- Closes the base of a small robot arm round its turning turret, and backs up the glue that holds the yaw bearing.
- Datum: yaw axis, z = 0 at the base's underside.
- Base drum: Ø56 up to z = 24, then a Ø53.2 rim up to z = 28, on which the ring lands.
- Four 2.9 mm pan-head tapping screws (head Ø5.5) at radius 23.75, at 30/150/210/330°.
- At 90° and 270°, same radius, two Ø5.6 bosses of the drum reach z = 31 and carry M3 heads of Ø5.6, on screws in 3.3 mm holes. These must stay reachable and must not touch the ring; printed positions may differ by 0.3 mm.
- Bearing: outer ring Ø34.6 to 37, top at z = 30, inside a Ø40.2 collar that ends at z = 29.6.
- Turning parts: Ø34 up to z = 32.4, Ø39 above.
- The arm sweeps over at z = 38.7.
- Overturning moment on the bearing: 0.84 N m. 200 a year.

A lip does the ring's real work. It is 2 mm thick, lies on the bearing's outer ring at z = 30, and holds it down if the epoxy lets go. The force is about 0.84 / 0.037 = 23 N.

The piece is PETG, printed on its skirt with the bevel up. The landing face and the lip then reach 9.3 mm inward from the skirt over nothing, so both are printed on support and scraped clean, for both bear. The skirt slips over the drum's rim with 0.2 mm a side and centres the ring. The screws only clock and clamp it, so their holes are 3.5 mm for a 2.9 mm screw.

The two bosses pass through 6.4 mm holes. That leaves 0.4 mm all round, more than the 0.3 mm by which two prints may differ. Above them a short cone leads the M3 heads into 6 mm bores. There the heads have only 0.2 mm a side, but each screw can be shifted another 0.15 mm in its hole.

Turning parts get 0.5 mm of radial gap, in bores of 35 and 40 mm. The top is at z = 37, under the sweeping arm, and the outside bevels in from z = 31.

The model, in build123d:

```python
"""Top ring."""

import math
from collections import namedtuple
from build123d import *

SLIP = 0.2  # a side, where pieces push together
LEAD = 0.4  # lead-in chamfers
THIN = 1.3
Screw = namedtuple("Screw", "d length head_d head_h hole pilot")
RING_SCREW = Screw(2.9, 9.5, 5.5, 2.4, 3.5, 2.5)  # pan head, self-tapping, in coarse holes
HEAD_PLAY = 0.5  # counterbores over the head
Bearing = namedtuple("Bearing", "bore inner outer d width")
YAW_BEARING = Bearing(30, 32.4, 34.6, 37, 4)  # 6706
DRUM_D, DRUM_H = 56, 24
RING_TOP, RING_BEVEL_Z, RING_TOP_D = 37, 31, 41.5
RING_PCD, RING_BORE, RING_SEAT_Z, RING_SCREWS = 47.5, 6, 31, 6
FOOT_BOSS_WAY = 6.4
RIM_D, RIM_Z = 53.2, 28  # the drum's spigot inside the ring
YAW_BEARING_Z = 26
YAW_FLOAT = 0.3  # epoxy round the bearing, which settles on the servo's axis before it sets
YAW_SEAT_D = YAW_BEARING.d + 2 * (YAW_FLOAT + THIN)
LIP_T, RING_RUN = 2, 0.5  # the ring's lip over the bearing, and its gap round what turns
TURRET_D = 39
HUB_D = 34
CUT = Mode.SUBTRACT


def rod(d, z0, z1, mode=Mode.ADD):
    with Locations((0, 0, (z0 + z1) / 2)):
        Cylinder(d / 2, abs(z1 - z0), mode=mode)


def cone(d0, d1, z0, z1, mode=Mode.ADD):
    with Locations((0, 0, (z0 + z1) / 2)):
        Cone(*((d0 / 2, d1 / 2) if z1 > z0 else (d1 / 2, d0 / 2)), abs(z1 - z0), mode=mode)


def bar(xs, ys, zs, mode=Mode.ADD):
    with Locations(tuple(sum(span) / 2 for span in (xs, ys, zs))):
        Box(*(abs(b - a) for a, b in (xs, ys, zs)), mode=mode)


def across(width, middle=0):
    return middle - width / 2, middle + width / 2


def bore(d, mouth, floor):
    """A round seat with a lead-in at its mouth."""
    rod(d, mouth, floor, CUT)
    cone(d + 2 * LEAD, d, mouth, mouth + math.copysign(LEAD, floor - mouth), CUT)


def screw_hole(screw, through, sunk=0):
    """Clearance for a pan-head screw, with a counterbore if it is sunk."""
    rod(screw.hole, 0, -through, CUT)
    if sunk:
        rod(screw.head_d + HEAD_PLAY, 0, sunk, CUT)


RING_SEATS = [Rot(0, 0, 90 + 360 / RING_SCREWS * k) * Pos(RING_PCD / 2, 0, RING_SEAT_Z) for k in range(RING_SCREWS)]
LONG_FOOT_SEATS = RING_SEATS[::3]  # two of the six heads bear on bosses of the drum and hold feet; they don't touch the ring
RING_TAPPED = [seat for k, seat in enumerate(RING_SEATS) if k % 3]

skirt, lip_z = RIM_D / 2 + SLIP, YAW_BEARING_Z + YAW_BEARING.width
hem, underside = DRUM_H + SLIP, RIM_Z  # it is screwed solid on the drum's rim
with BuildPart() as ring:
    with BuildSketch(Plane.XZ):
        Polygon((skirt, hem), (DRUM_D / 2, hem), (DRUM_D / 2, RING_BEVEL_Z), (RING_TOP_D / 2, RING_TOP), (0, RING_TOP), (0, underside), (skirt, underside), align=None)
    revolve(axis=Axis.Z)
    rod(TURRET_D + 2 * RING_RUN, lip_z + LIP_T, RING_TOP, CUT)
    rod(HUB_D + 2 * RING_RUN, underside, RING_TOP, CUT)
    bore(YAW_SEAT_D + 2 * SLIP, underside, lip_z)  # its lip lies on the outer ring of the 6706 and backs up the bond
    with Locations(*RING_TAPPED):
        screw_hole(RING_SCREW, RING_SEAT_Z - RIM_Z)
        rod(RING_BORE, 0, RING_TOP, CUT)
    with Locations(*LONG_FOOT_SEATS):
        rod(RING_BORE, 0, RING_TOP, CUT)
        rod(FOOT_BOSS_WAY, underside - RING_SEAT_Z, 0, CUT)
        cone(FOOT_BOSS_WAY, RING_BORE, 0, SLIP, CUT)  # it leads the screw's head in
        bar((-RING_BORE, 0), across(FOOT_BOSS_WAY), (underside - RING_SEAT_Z, lip_z - RING_SEAT_Z), CUT)

result = ring.part
```
